Above the feed housing a notched steel disc turns on an 8 mm upright shaft. The tray goes under that disc, holds the shaft's top bush and carries a clear round cover. Heights are from the housing's top face, positions from the shaft's axis, x rearward.

- Housing: a 15.7 mm hole on the axis, and holes for 2.9 mm thread-forming screws at (18, 10) and (-5, 21).
- Bush: snap-in, 11 mm outside, 14 mm flange seated at 29.5, barbs 7.5 below that. A hand on the shaft's top can load it with 35 N sideways.
- Disc: 88 mm across, underside at 35, with screw heads hanging 2.4 below it out to a radius of 11.6.
- Cover: 103 mm across, seated at 32, with 2.2 mm thread-forming screws at radius 48.7, at 0° and ±110° from x.
- Ball body in front: its back is at x -25.5, y ±33, up to 28. A 55 mm neck rises from it at x -60.

Volume: 20,000 a year.

The bush sits almost 30 mm above the housing and takes the side load, so the tray needs a stiff middle more than a strong rim. I mould it in ABS as a shallow dish turned upside down, 103 mm across to match the cover, with a 2.5 mm roof.

A 17.5 mm tube round the bush stands on the housing, and its 15.5 mm spigot enters the hole, which puts the bush in line with the shaft. Two pillars beside it take the screws. The heads sit at the bottom of the pillars, on 2.5 mm of plastic, so short screws do and a driver reaches them from above before the disc goes on.

A recess 26 mm across sinks the bush's flange below the roof. The skirt is only 12 mm deep, and its front is cut away for the ball body and the neck. Three blind bosses under the rim hold the cover's screws.

The part in FreeCAD (millimetres):

```python
"""Tray. The origin lies on the shaft's axis, 256 below the housing's top face; z points up."""

import math

import FreeCAD as App
import Part
from FreeCAD import Vector

WALL = 2.5
THIN = 2
DRAFT, SLIGHT = 1, 0.6  # degrees, on walls and on ribs and bores
PLAY = 0.2
GAP = 0.3
LEAD_IN = 0.4
ORIGIN = [(0, 0)]
PILOT = {2.2: 1.8, 2.9: 2.4, 3.5: 2.9}
CLEAR = {2.2: 2.5, 2.5: 2.9, 2.9: 3.3, 3: 3.4, 3.5: 3.9, 4: 4.5, 6: 6.4}
BOSS = {2.2: 5.2, 2.9: 6.4, 3.5: 7.4}
COUNTERBORE = {2.2: 4.6, 2.9: 6.2, 3: 6.2}
BUSH = {6: (9, 12), 8: (11, 14), 10: (13, 18)}  # by shaft: outside and flange
BUSH_L = 9
BARB = 0.35
BARB_L = 1.5
BUSH_SEAT_L = BUSH_L - BARB_L - PLAY


def polar(r, angle, about=(0, 0)):
    return about[0] + r * math.cos(math.radians(angle)), about[1] + r * math.sin(math.radians(angle))


def lean(depth, draft=SLIGHT):
    return abs(depth) * math.tan(math.radians(draft))


HOUSING_TOP = 256
FEED_AT = (60, 0)
BODY, BODY_HALF = (-36.5, 34.5, 199, 284), 33
RING_D = 55
TRAY_D, TRAY_Z = 103, (276, 288)
TRAY_RECESS, TRAY_TUBE, TRAY_SCREWS = 26, 17.5, [(18, 10), (-5, 21)]
LID_SCREWS = [polar(48.7, a) for a in (0, 110, -110)]
TRAY_BUSH_Z = TRAY_Z[1] - WALL


def rectangle(area, z=0, inset=0):
    x0, x1, y0, y1 = area
    x0, x1, y0, y1 = x0 + inset, x1 - inset, y0 + inset, y1 - inset
    corners = [Vector(x0, y0, z), Vector(x1, y0, z), Vector(x1, y1, z), Vector(x0, y1, z)]
    return Part.makePolygon(corners + corners[:1])


def block(area, z0, z1, draft=DRAFT):
    """A block with the given area at z0, which narrows toward z1."""
    return Part.makeLoft([rectangle(area, z0), rectangle(area, z1, lean(z1 - z0, draft))], True, True)


def boss(places, d, z0, z1, draft=SLIGHT):
    """Round bosses of diameter d at z0, which narrow toward z1."""
    r0, r1 = (d / 2, d / 2 - lean(z1 - z0, draft))[:: 1 if z1 > z0 else -1]
    height = abs(z1 - z0)
    bases = [Vector(x, y, min(z0, z1)) for x, y in places]
    if draft:
        return [Part.makeCone(r0, r1, height, base) for base in bases]
    return [Part.makeCylinder(d / 2, height, base) for base in bases]


def bore(part, places, d, z0, z1, draft=0):
    return part.cut(boss(places, d, z0, z1, draft))


def seat(part, places, d, z0, z1, draft=0, lead=LEAD_IN):
    """Bores with a lead-in at z0."""
    part = bore(part, places, d, z0, z1, draft)
    return bore(part, places, d + 2 * lead, z0, z0 + (lead if z1 > z0 else -lead), 45)


def pilot(part, places, screw, z0, z1):
    """Cored holes for thread-forming screws that enter at z0."""
    return seat(part, places, PILOT[screw], z0, z1, SLIGHT)


def bush_seat(part, places, shaft, z, end):
    """The seat of a bush whose flange lies on z, and the room for its barbs from there to the end."""
    ledge = z + (BUSH_SEAT_L if end > z else -BUSH_SEAT_L)
    part = seat(part, places, BUSH[shaft][0] + 0.05, z, ledge)
    return bore(part, places, BUSH[shaft][0] + 2 * BARB + GAP, ledge, end, -SLIGHT)


NECK = [(-FEED_AT[0], 0)]  # the neck's axis, seen from the feed shaft


def tray_relief():
    """Where the tray gives way to the ball body and its ring."""
    ring = boss(NECK, RING_D + 1, TRAY_Z[0], TRAY_Z[1], 0)[0]
    area = (-FEED_AT[0], BODY[1] + GAP - FEED_AT[0], -BODY_HALF - GAP, BODY_HALF + GAP)
    body = block(area, TRAY_Z[0], BODY[3] + GAP, draft=SLIGHT)
    return ring.fuse(body).removeSplitter()


low, top = TRAY_Z
under = top - WALL
tray = boss(ORIGIN, TRAY_D, low, top, DRAFT)[0]

# the room inside, less the bosses for the lid's screws
room = boss(ORIGIN, TRAY_D - 2 * WALL, low, under, DRAFT)[0]
room = bore(room, LID_SCREWS, BOSS[2.2], under, low + 2, SLIGHT)
tray = tray.cut(room)

tray = tray.fuse(boss(ORIGIN, TRAY_RECESS + 2 * WALL, under, TRAY_BUSH_Z - WALL, DRAFT))
tray = tray.fuse(boss(ORIGIN, TRAY_TUBE, HOUSING_TOP, under, -SLIGHT))
tray = tray.fuse(boss(ORIGIN, TRAY_TUBE - 2, HOUSING_TOP, HOUSING_TOP - THIN, 3))
tray = tray.fuse(boss(TRAY_SCREWS, COUNTERBORE[2.9] + 2 * THIN, HOUSING_TOP, under, -SLIGHT))
tray = tray.removeSplitter()

tray = bore(tray, ORIGIN, TRAY_RECESS, top, TRAY_BUSH_Z, DRAFT)
tray = bush_seat(tray, ORIGIN, 8, TRAY_BUSH_Z, HOUSING_TOP - THIN)
tray = bore(tray, TRAY_SCREWS, COUNTERBORE[2.9], HOUSING_TOP + WALL, top, -SLIGHT)
tray = bore(tray, TRAY_SCREWS, CLEAR[2.9], HOUSING_TOP, top)
tray = pilot(tray, LID_SCREWS, 2.2, top, low + 3.5)
tray = tray.cut(tray_relief())

result = tray.removeSplitter()
Part.show(result)
```
